This piece is the magnet body of a power-off motor brake and also houses the motor's rear bearing. Its rear face, the datum, sits on an aluminium wall with a 56 mm pilot bore 6 mm deep and three M6 screws on a 112 mm circle at 60, 180 and 300°; the 52 mm bearing lies from 14 mm ahead of the datum to 1 mm behind and must float, and a resolver case with a 51.99 mm spigot enters behind it. From the front come a potted coil (78.2 to 99.8 mm across, 20 long), six 9 mm springs of 204 N at 21.2 mm on the same circle from 30°, three 9 mm spacers with M5 screws at 0, 120 and 240°, and a 12 mm lead tube at radius 58, -15°, which ends 12 mm ahead of the datum. Ahead of the pole face lie an air gap of 0.2 mm, the 5.8 mm armature, a 7 mm friction disc and a 4.8 mm plate, in which the heads of the M5 screws, 35 long, are sunk. It carries 42 Nm and 1.2 kN in a space 125 mm across and 31 deep; 3,000 a year.

The body must lead magnetic flux and give the bearing a seat that grows with it, so it is mild steel S235, turned from tube. Pilot and bearing seat are cut in one chucking. The seat is 52.02 mm, loose enough for the bearing to slide, and it centres the resolver case too.

The body is 124 mm across and 28 long without its pilot. The coil's window, 78 to 100 mm across and 21 deep, leaves 7 mm of iron behind it to close the flux path. The spring pockets, 9.5 mm across, fit in the outer pole with 1.25 mm of wall on either side.

The spacers stand in seats 3 mm deep. The pole face is ground to size from those floors, so their depth is this piece's only share in the air gap. A stepped channel takes the lead tube, and a slot in the rear face, 8 mm wide, brings the coil's leads to it. Zinc keeps rust off.

The part in CadQuery (millimetres):

```python
"""Brake body.

Its axis is Z, with +Z to the rear: the datum, the rear face, lies at Z = 191 and the pole face at Z = 163. Angles run from +X toward +Y.
"""

import cadquery as cq
from math import cos, radians, sin, tan

REAR_Z = 197
REAR_WALL = 6
LEAD_ANGLE = -15
BRAKE_PILOT_D, BRAKE_PILOT_L = 56, 5.5
REAR_BEARING = (25, 52, 15)
BRAKE_D, BRAKE_L, BRAKE_PCD, BRAKE_GAP = 124, 28, 112, 0.2
WINDOW_IN, WINDOW_OUT, WINDOW_L = 78, 100, 21
ARMATURE_T = 5.8
DISC_T = 7
BRAKE_PLATE_T = 4.8
SPACER_D = 9
SPACER_SEAT = 3
PLATE_SCREW_L = 35  # 7 mm of its thread bite while the springs are still free
GUIDE_D, GUIDE_BORE, GUIDE_Z, GUIDE_L, CHANNEL_R = 12, 10, 146, 33, 58  # a tube takes the leads past disc and armature
SPRING_POCKET = 9.5
COIL_SLOT_R, COIL_SLOT_W, COIL_SLOT_DEPTH = 45, 8, 10
PITCH = {3: 0.5, 4: 0.7, 5: 0.8, 6: 1, 8: 1.25, 10: 1.5}  # ISO 261, coarse
REGISTER_PLAY = 0.01  # between the pilot and its bore, across the diameter
WALL_Z = REAR_Z - REAR_WALL
BRAKE_Z = WALL_Z - BRAKE_L
ARMATURE_Z = BRAKE_Z - BRAKE_GAP - ARMATURE_T
DISC_Z = ARMATURE_Z - DISC_T
SPACER_L = BRAKE_Z + SPACER_SEAT - DISC_Z
PLATE_THREAD = round(PLATE_SCREW_L - BRAKE_PLATE_T - SPACER_L + 2)
BRAKE_ANGLE = LEAD_ANGLE + 15  # the lead channel lies between a spacer and a spring


def polar(r, angle):
    return r * cos(radians(angle)), r * sin(radians(angle))


def circle_of(d, count, first=0):
    return [polar(d / 2, first + 360 * k / count) for k in range(count)]


CHANNEL_AT = polar(CHANNEL_R, LEAD_ANGLE)
BRAKE_HOLES = circle_of(BRAKE_PCD, 3, BRAKE_ANGLE + 60)
SPACER_HOLES = circle_of(BRAKE_PCD, 3, BRAKE_ANGLE)
SPRING_HOLES = circle_of(BRAKE_PCD, 6, BRAKE_ANGLE + 30)


def turned(points):
    """A round piece from half of its section, as (radius, z)."""
    return cq.Workplane("XZ").polyline(points).close().revolve(360, (0, 0), (0, 1))


def at(places, tool):
    """The tool, repeated at each place."""
    return cq.Workplane("XY").pushPoints(places).eachpoint(lambda loc: tool.val().moved(loc))


def holes(places, d, z, depth, mouth=0.0):
    """Holes from the face at z toward the rear. mouth: a chamfer."""
    r = d / 2
    rim = [(r + mouth, z), (r, z + mouth)] if mouth else [(r, z)]
    return at(places, turned([(0, z), *rim, (r, z + depth), (0, z + depth)]))


def tapped(places, d, z, depth):
    """Blind threads at their major diameter, with the tap drill running three pitches on."""
    way, pitch = (1 if depth > 0 else -1), PITCH[d]
    r, core, end = d / 2, (d - pitch) / 2, z + depth + way * 3 * pitch
    return at(places, turned([(0, z), (r, z), (r, z + depth), (core, z + depth), (core, end), (0, end + way * core * tan(radians(20)))]))


def brake_outside():
    """From the pole face to the pilot that centres the body in the rear housing."""
    r, pilot, end = BRAKE_D / 2, (BRAKE_PILOT_D - REGISTER_PLAY) / 2, WALL_Z + BRAKE_PILOT_L
    return [(r - 0.5, BRAKE_Z), (r, BRAKE_Z + 0.5), (r, WALL_Z - 0.8), (r - 0.8, WALL_Z), (pilot, WALL_Z), (pilot, end - 0.5), (pilot - 0.5, end)]


def brake_bore():
    """The steel seat, G7, in which the rear bearing floats; it also centres the resolver's case."""
    seat, end = REAR_BEARING[1] / 2 + 0.01, WALL_Z + BRAKE_PILOT_L
    return [(seat + 0.3, end), (seat, end - 0.3), (seat, BRAKE_Z + 1), (seat + 1, BRAKE_Z)]


window = (
    cq.Workplane("XY", origin=(0, 0, BRAKE_Z))
    .circle(WINDOW_OUT / 2)
    .circle(WINDOW_IN / 2)
    .extrude(WINDOW_L)
)
coil_slot = (
    cq.Workplane("XY", origin=(0, 0, WALL_Z))
    .pushPoints([polar((COIL_SLOT_R + CHANNEL_R) / 2, LEAD_ANGLE)])
    .slot2D(CHANNEL_R - COIL_SLOT_R + COIL_SLOT_W, COIL_SLOT_W, LEAD_ANGLE)
    .extrude(-COIL_SLOT_DEPTH)
)

result = (
    turned(brake_outside() + brake_bore())
    .cut(window)
    .cut(holes(SPRING_HOLES, SPRING_POCKET, BRAKE_Z, WINDOW_L))
    .cut(holes(SPACER_HOLES, SPACER_D + 0.05, BRAKE_Z, SPACER_SEAT, mouth=0.3))
    .cut(tapped(SPACER_HOLES, 5, BRAKE_Z + SPACER_SEAT, PLATE_THREAD))
    .cut(tapped(BRAKE_HOLES, 6, WALL_Z, -12))
    .cut(holes([CHANNEL_AT], GUIDE_D + 0.1, BRAKE_Z, GUIDE_Z + GUIDE_L - BRAKE_Z))
    .cut(holes([CHANNEL_AT], GUIDE_BORE + 0.5, BRAKE_Z, BRAKE_L))
    .cut(coil_slot)  # for the coil's two leads
)
```
